Design the cover for the electrical box on a hydraulic valve. It keeps out rain, dust and hose water, and the supply lamp on the circuit board inside must show through it.

Datum: the centre of the box's rim, y lengthwise.
- Rim: 45.1 × 74.6 mm, flaring 1° downwards. Four grooves, 12.4 mm wide, in its long sides at y = ±20.25, reaching x = ±10.8.
- Gasket: 1.5 mm sponge, to be squeezed to 1 mm.
- Threaded M3 inserts, flush with the rim, at (±17.5, ±32).
- Conduit necks: 28.5 mm in diameter, one at each end, axis 12 mm below the rim. From y = ±39.2 outwards they stand 2.25 mm above it.
- Valve screws below the box, at (±16.25, 19) and (±15.5, −21.5): a 4 mm hexagon key must reach them with the cover on.
- Circuit board with the lamp: 37 × 20 mm, its long side across the box, centred below the rim.
- Nameplate: let into the top of the cover.

Expect −20 to 60 °C and splashes of mineral oil. Yearly need: 3,000.

The lamp decides the material: a clear plastic that also stands mineral oil, here polysulfone. It is injection moulded, with the mould parted at the skirt's edge.

The top is 2.5 mm thick, and a recess 0.3 mm deep takes the nameplate. This recess covers the whole circuit board, so the plate needs a clear window over the lamp. A skirt 6.5 mm high reaches 5.5 mm down over the rim, which keeps jets at the long sides off the gasket. It clears the box by 0.3 to 0.5 mm, and its 3° draft lets it leave the mould. At both ends it is cut away round the conduit necks.

The outline follows the box's four grooves. With the skirt in them they are still 8.6 mm wide, and a 4 mm key, 4.6 mm across its corners, passes.

Round each 3.4 mm screw hole a foot stands 1 mm down and lands on the rim. It stops the gasket at 1 mm. It also takes the screw's force straight into the box; without it the screws would bend the corners down into the sponge.

CAD program (build123d, mm):

```python
"""Lid. Its origin is on the underside of the top, 1 mm above the box's rim."""

from build123d import *

DRAFT = 1
BOX_W = 45.5
BOX_L = 75
BOX_R = 4
NOTCH_X, NOTCH_Y, NOTCH_W, LID_SCREW_X, LID_SCREW_Y = 11, 20.25, 12, 17.5, 32
CONDUIT_D = 28.5
LID_T = 2.5
SKIRT_H = 6.5
SKIRT_T = 1.3
SKIRT_PLAY = 0.4
SKIRT_DRAFT = 3
GASKET_GAP = 1
LID_FOOT = 5.2  # diameter of the feet that stop the squeeze of the gasket
LID_SCREWS = [(i * LID_SCREW_X, j * LID_SCREW_Y) for i in (-1, 1) for j in (-1, 1)]
DOWN = (Align.CENTER, Align.CENTER, Align.MAX)
CUT = Mode.SUBTRACT


def rounded(corners):
    with BuildSketch() as sketch:
        Polygon(*[(u, v) for u, v, _ in corners], align=None)
        for u, v, radius in corners:
            if radius:
                fillet(sketch.vertices().sort_by_distance((u, v, 0))[0], radius)
    return sketch.sketch


def drafted(outline, z, height, angle=DRAFT):
    """The outline at z, narrowing as it is drawn out."""
    with BuildPart() as part:
        extrude(Pos(0, 0, z) * outline, height)
        draft([f for f in part.faces() if abs(f.normal_at().Z) < 0.5], Plane((0, 0, z), z_dir=(0, 0, height)), angle)
    return part.part


def at(places, z):
    return Locations(*[(x, y, z) for x, y in places])


def four_quarters(quarter):
    half = quarter + [(-x, y, r) for x, y, r in reversed(quarter)]
    return rounded(half + [(-x, -y, r) for x, y, r in half])


def box_outline(inset):
    """Four grooves leave the valve's screws in reach."""
    x, waist, notch, r = BOX_W / 2 - inset, NOTCH_X - inset, NOTCH_W / 2 + inset, BOX_R - inset
    return four_quarters([(x, NOTCH_Y - notch, r), (waist, NOTCH_Y - notch, notch - 1), (waist, NOTCH_Y + notch, notch - 1),
                          (x, NOTCH_Y + notch, r), (x, BOX_L / 2 - inset, r)])


def gasket_stop(d):
    Cone(d / 2 - 0.1, d / 2, GASKET_GAP, align=DOWN)


with BuildPart() as lid:
    add(drafted(box_outline(-SKIRT_T - SKIRT_PLAY), -SKIRT_H, SKIRT_H + LID_T, SKIRT_DRAFT))
    fillet(lid.edges().group_by(Axis.Z)[-1], 0.8)
    add(drafted(box_outline(-SKIRT_PLAY), -SKIRT_H, SKIRT_H, SKIRT_DRAFT), mode=CUT)
    with BuildSketch(Plane.XZ):  # the skirt clears the conduit necks
        Trapezoid(CONDUIT_D, SKIRT_H, 50, align=(Align.CENTER, Align.MAX))
    with Locations((0, BOX_L / 2), (0, -BOX_L / 2)):
        add(extrude(amount=2, both=True, mode=Mode.PRIVATE), mode=CUT)
    with BuildSketch(Plane.XY.offset(LID_T)):  # recess for the nameplate
        RectangleRounded(BOX_W - 4, 24, 2)
        RectangleRounded(17, BOX_L - 6, 2)
    extrude(amount=-0.3, mode=CUT)
    with at(LID_SCREWS, 0):
        gasket_stop(LID_FOOT)
        Hole(1.7)

result = lid.part
```
